This is the foot of a small high-speed vacuum pump that stands on a steel workshop bench, held down by toe clamps. The pump's round base sits on it, with flats at the front and back 55 mm from the axis. Its underside has four M8 threads, 16 deep, on a 92 mm circle at 45° to those flats. A 70 mm cover in the middle of the base must come out downward for service while the foot stays on. If the rotor seizes, the foot sees a torque of 2,000 N m about the pump's axis. Nothing may stick out underneath, and the bench space is 200 mm square. We need 300 a year, for dry rooms at 5 to 40 °C.

The foot needs a flat seat, room for clamps and a way through for the cover. I mill it from 6061 aluminium, 160 mm square and 30 thick. A channel 114 wide leaves a 15 mm floor, with 2 mm beside each flat of the base, and the raised edges give the toe clamps something solid to bear on.

A 73 mm hole passes the 70 mm cover. Four 9 mm holes take M8 screws, in counterbores 14 wide and 9 deep, so the 8 mm heads stay 1 mm clear of the bench. At 2,000 N m each screw carries 2,000/(4 x 0.046) = 10.9 kN. On the 6 mm of plate under its head that is 226 MPa, below yield at about 275 but without much to spare.

The toe clamps alone won't hold that torque, because they resist turning only by friction. At a friction of 0.2, 80 mm from the axis, they would have to press with 2,000/(0.2 x 0.08) = 125 kN, or 31 kN on each of four, which is more than small toe clamps can be trusted to give. So I ask the bench's designer for two steel bars, 132 long, 20 wide and 15 high, which must be bolted to the bench snug against the plate's left and right sides before the pump runs. Being no higher than the plate's floor, they are pushed low down and pry less at their bolts. The sides are 132 mm long, but as the plate tries to turn it presses on only one half of each bar, hardest at the end. The two forces then lie about 2/3 x 132 = 88 mm apart, so each bar must take 2,000/0.088 = 23 kN, nearly all of it on one bolt. Each bar therefore needs an M10 bolt of class 8.8 at 12 mm from each of its ends; one alone shears at about 58 x 0.6 x 800 = 28 kN. The bars and their bolts are part of the bench, and I keep the plate's two sides flat and free of holes to bear on them. With the bars the foot fills the 200 mm from left to right, and the clamps go on the front and rear edges.

The rear corners are clipped by 28 mm, and the front edge has two M8 threads 108 apart.

CAD program (FreeCAD, mm):

```python
"""Lower plate."""

import FreeCAD as App
import Part
from FreeCAD import Vector
from math import cos, radians, sin

CLEAR = {3: 3.4, 4: 4.5, 8: 9, 10: 11}  # clearance holes
PITCH = {3: 0.5, 4: 0.7, 5: 0.8, 6: 1, 8: 1.25, 10: 1.5}
PLATE, CLIP = 160, 28
PLATE_OUTLINE = [(-PLATE / 2, -PLATE / 2), (PLATE / 2, -PLATE / 2), (PLATE / 2, PLATE / 2 - CLIP),
                 (PLATE / 2 - CLIP, PLATE / 2), (CLIP - PLATE / 2, PLATE / 2), (-PLATE / 2, PLATE / 2 - CLIP)]  # left and right sides bear on the bench's stop bars
LOWER_T, FLOOR_T, CHANNEL_W = 30, 15, 114
EDGE_SPAN = 108
EDGE_TAP = (8, 14)
FOOT_PCD = 92
FOOT_CBORE = (14, 9)
SERVICE_D = 73  # cover, felts and bearing come out through the lower plate


def circle(pcd, n=4, start=45):
    return [(pcd / 2 * cos(radians(start + 360 * i / n)), pcd / 2 * sin(radians(start + 360 * i / n))) for i in range(n)]


def drilled(thread, depth):
    """Depth of the hole for a blind thread."""
    return depth + 3 * PITCH[thread]


def tapped(points, direction, thread, depth):
    return [Part.makeCylinder(thread / 2, drilled(thread, depth), p, direction) for p in points]


def bore(d, depth, points=((0, 0),)):
    return [Part.makeCylinder(d / 2, depth, Vector(x, y, 0)) for x, y in points]


EDGE_HOLES = [Vector(-EDGE_SPAN / 2, -PLATE / 2, LOWER_T / 2), Vector(EDGE_SPAN / 2, -PLATE / 2, LOWER_T / 2)]

outline = [Vector(x, y, 0) for x, y in PLATE_OUTLINE]
plate = Part.Face(Part.makePolygon(outline + outline[:1])).extrude(Vector(0, 0, LOWER_T))
plate = plate.cut(Part.makeBox(PLATE, CHANNEL_W, LOWER_T, Vector(-PLATE / 2, -CHANNEL_W / 2, FLOOR_T)))

holes = bore(CLEAR[8], LOWER_T, circle(FOOT_PCD))
holes += bore(*FOOT_CBORE, circle(FOOT_PCD))
holes += bore(SERVICE_D, FLOOR_T)
holes += tapped(EDGE_HOLES, Vector(0, 1, 0), *EDGE_TAP)
for hole in holes:
    plate = plate.cut(hole)

result = plate.removeSplitter()
Part.show(result)
```
